The lid of this small centrifuge lets the user watch six spinning tubes and keeps fingers and splashes apart from them. Datum: rotor axis at bench level, y rearward, z up, mm, lid shut.

It turns on a 3 mm pin at y 68, z 47, between cheeks at x ±17 and round webs 3.2 wide at x ±11.6. It must stay open at about 90°, stopped by a sill at z 45. It lands on a ledge arc through y/z −110/39, 0/50.5 and 80/52.6, flush with a case of rear radius 65.5 and front reach 95 at z 40.

A latch bolt 12 × 2.4, underside z 43.6, reaches forward to y −93.6. Closing must press a switch arm at (16, −87.7) from z 46.1 to 41.7, against 2.3 N.

Tubes sweep a radius of 50 at z 68, and their caps reach z 102 at radius 24. Wiped with ethanol. 10,000 a year.

Clear and tough points to polycarbonate, injection moulded as a dome with a 2 mm wall. It follows the case's outline at the ledge and closes over at z 116, clear of the caps.

Four lugs, each 3.2 mm wide, stand one on either side of each web, 0.3 mm clear of webs and cheeks. Their 3.2 mm holes run freely on the 3 mm pin. Heels on the lugs meet the sill at 91°, where the lid's weight lies behind the pin, so it stays open without a spring.

The catch slot is 15.5 × 4.1 mm. Its lower edge is 0.3 mm under the bolt, so the latch can snap in. The bar left below the slot is only about 1.9 mm high and is the latch's weakest section.

A small rib inside the front reaches down to z 41.7 and works the switch arm. Slides in the mould form the slot and the pin holes.

CAD program (build123d, mm):

```python
"""Lid."""

from functools import cache
from math import atan2, cos, pi, sin
from build123d import *

LID_WALL = 2
DRAFT = 0.6
SEAM = 10
FULL_REAR = 0.15
BODY_ROWS = [(SEAM, 70, 105, 0.03), (25, 68, 100, 0.06), (40, 65.5, 95, 0.1), (55, 62.5, 89, 0.12)]
DOME_ROWS = [*BODY_ROWS[1:], (70, 58, 81.5, 0.12), (85, 51, 70.5, 0.12), (97, 42.5, 57.5, 0.12), (106, 32, 43, 0.12),
             (112, 20.5, 27, 0.12), (115, 10, 13, 0.12), (116, 2, 2.6, 0.12)]
LEDGE = [(-110, 39), (0, 50.5), (80, 52.6)]  # y, z on the arc that the lid lands on
BLOCK_W = 41
CHEEK = 3.5
PIN_Y = 68
PIN_Z = 47
PIN_D = 3
LUG_HOLE = PIN_D + 0.2
KNUCKLE_R, LUG_W, LUG_PLAY, HEEL, OPEN = 3.4, 3.2, 0.3, 2, 91
LUG_OUT = BLOCK_W / 2 - CHEEK - LUG_PLAY
WEB_X = LUG_OUT - 1.5 * LUG_W - LUG_PLAY  # a web of the block carries the pin between each pair of lugs
LUG_IN = 2 * WEB_X - LUG_OUT
BOLT_W = 12
BOLT_Z = 43.6
WINDOW = Location((17.3, -90.4), 25)
PLUNGER_TOP = 47
STROKE = 4.4


def egg_points(radius, nose, pointed, count, start=0.0):
    turns = [(sin(t), cos(t)) for t in (2 * pi * (k + start) / count for k in range(count))]
    return [(radius * s * (1 + (FULL_REAR * (c > 0) - pointed) * c * c), c * (radius if c > 0 else nose)) for s, c in turns]


def egg(rows):
    """A smooth solid through egg sections."""
    return Solid.make_loft([Wire([Edge.make_spline([Vector(x, y, z) for x, y in egg_points(*size, 16)], periodic=True, parameters=list(range(17)))])
                            for z, *size in rows])


def inset(rows, depth, flat_top=True):
    """The sections of the surface that lies so deep under the given one."""
    leans = [0, *(atan2(a[1] - b[1], b[0] - a[0]) for a, b in zip(rows, rows[2:])), pi / 2 * flat_top]
    return [(z - depth * sin(t), radius - depth * cos(t), nose - depth * cos(t), pointed) for (z, radius, nose, pointed), t in zip(rows, leans)]


def above_ledge(rise=0.0):
    with BuildPart() as space:
        with BuildSketch(Plane.YZ):
            with BuildLine():
                arc = ThreePointArc(*[(y, z + rise) for y, z in LEDGE])
                Polyline(arc @ 1, (LEDGE[-1][0], 150), (LEDGE[0][0], 150), arc @ 0)
            make_face()
        extrude(amount=110, both=True)
    return space.part


def catch_opening():
    return Solid.make_box(BOLT_W + 3.5, 62, 4.1, Plane((-BOLT_W / 2 - 1.75, -150, BOLT_Z - 0.3)))


def lug_gaps(*outline):
    """The three gaps between the lid's lugs, with this outline about the pin."""
    with BuildPart() as gaps:
        for x, half in ((0, LUG_IN), *[(way * WEB_X, LUG_W / 2 + LUG_PLAY) for way in (1, -1)]):
            with BuildSketch(Plane.YZ.offset(x)):
                with Locations((PIN_Y, PIN_Z)):
                    Polygon(*outline, align=None)
            extrude(amount=half, both=True)
    return gaps.part


@cache
def make_lid():
    """Built shut; the origin is on the rotor's axis at bench level."""
    with BuildPart() as hinge:  # two pairs of lugs under a bridge; their heels meet the block's sill
        with BuildSketch(Plane.YZ):
            with Locations((PIN_Y, PIN_Z)):
                Circle(KNUCKLE_R)
                with Locations(Rot(Z=OPEN - 90)):
                    Polygon((HEEL, 0), (HEEL, 7), (-10.5, 13), (-9, 5.9), (-4.2, 5.9), (-3.3, -0.4), align=None)
        extrude(amount=LUG_OUT, both=True)
        add(lug_gaps((5, -5), (5, 3.5), (-4.2, 6), (-13, 6), (-13, -5)), mode=Mode.SUBTRACT)
        with Locations((0, PIN_Y, PIN_Z)):
            Cylinder(LUG_HOLE / 2, BLOCK_W, rotation=(0, 90, 0), mode=Mode.SUBTRACT)
    with BuildPart() as rib:  # works the switch arm
        with BuildSketch(Plane(WINDOW * Pos(Z=PLUNGER_TOP - 0.9 - STROKE))):
            with Locations((0, 3)):
                Rectangle(1.4, 2.4)
        extrude(amount=9, taper=-DRAFT)
        add(egg(inset(DOME_ROWS, LID_WALL / 2)), mode=Mode.INTERSECT)
    with BuildPart() as lid:
        add(egg(DOME_ROWS))
        add(above_ledge(), mode=Mode.INTERSECT)
        add(hinge.part)
        add(egg(inset(DOME_ROWS, LID_WALL)), mode=Mode.SUBTRACT)
        add(catch_opening(), mode=Mode.SUBTRACT)
        add(rib.part)
    return lid.part


result = make_lid()
```
